The rover's equipment tub has rolled aluminium side walls, 1.52 mm thick, that are open at both ends. Near the openings the thin wall can be pushed out of shape, and then the end covers no longer fit. Design a stiffener that sits inside the wall and keeps its curve.

The wall bulges into the tub. Its inner face has a radius of 103.5 mm about an axis outside the tub. Measured up the curve from where it begins, the wall has three 3.4 mm holes at 5°, 14° and 23°, in one row across the tub's length. Tapping screws 2.9 x 9.5 mm enter from outside.

Other equipment leaves 12 mm on each side of that row, and 20 mm inward from the wall. Expect a hand's push of 50 N. Summer heat and some sunlight reach it. Eight are needed a year.

The job is to hold a curve, so the rib's main feature is a hollow face of 103.5 mm radius that matches the wall. Printing makes that face at no extra cost, and eight a year justify no tool. I choose ASA for heat and sunlight. The rib prints lying on its side, so the curve is drawn in the plane of the layers and needs no support.

It spans 24°, which is 3° beyond the outer screws at each end. It is 10 mm wide and 11 mm deep, inside the room given.

Three 2.3 mm pilot holes take 2.9 mm tapping screws from outside. They go 9.4 mm deep and leave 1.6 mm of plastic behind. Through the 1.52 mm wall, the 9.5 mm screws reach 8 mm into the rib, so no screw point comes through toward the wiring. A 13 mm screw would, and must not be used here.

The end screws are 32 mm apart. With 50 N between them, the bending moment is 0.4 N·m, and beside the middle pilot hole the stress is below 3 MPa.

The model, in OpenSCAD:

```openscad
// Wall rib. The origin is on the hollow face at the middle screw, 14 degrees up the wall's curve; x runs along the tub, and z points out of it.

$fn = 96;

THIN = 1.52;
TUB_ROLL_R = 102;
RIB_ANGLES = [5, 14, 23];
WALL_BOSS = 10;
WALL_DEEP = 11;
WALL_END = 3;
WALL_PILOT = [2.3, 9.5];  // diameter, depth

WALL_INSIDE_R = TUB_ROLL_R + THIN;
ARC_STEPS = 48;

function first(values) = values[0];
function last(values) = values[len(values) - 1];
function middle(values) = (first(values) + last(values)) / 2;

// Points on an arc about the wall's centre, from one angle to another.
function arc(r, from, to) = [
    for (i = [0:ARC_STEPS])
        let (a = from + (to - from) * i / ARC_STEPS)
        [r * sin(a), WALL_INSIDE_R - r * cos(a)]
];

// A plain hole that runs against z.
module hole(diameter, depth) {
    translate([0, 0, -depth])
        cylinder(d = diameter, h = depth);
}

// A band that lies inside a rolled wall and spans this angle; the wall's inner face passes through the origin.
module sector(deep, angle) {
    polygon(concat(
        arc(WALL_INSIDE_R + deep, -angle / 2, angle / 2),
        arc(WALL_INSIDE_R, angle / 2, -angle / 2)
    ));
}

difference() {
    rotate([90, 0, 90])
        linear_extrude(height = WALL_BOSS, center = true)
            sector(WALL_DEEP, last(RIB_ANGLES) - first(RIB_ANGLES) + 2 * WALL_END);

    // for 2.9 tapping screws
    for (angle = RIB_ANGLES)
        translate([0, 0, WALL_INSIDE_R])
            rotate([angle - middle(RIB_ANGLES), 0, 0])
                translate([0, 0, 0.1 - WALL_INSIDE_R])
                    hole(WALL_PILOT[0], WALL_PILOT[1]);
}
```
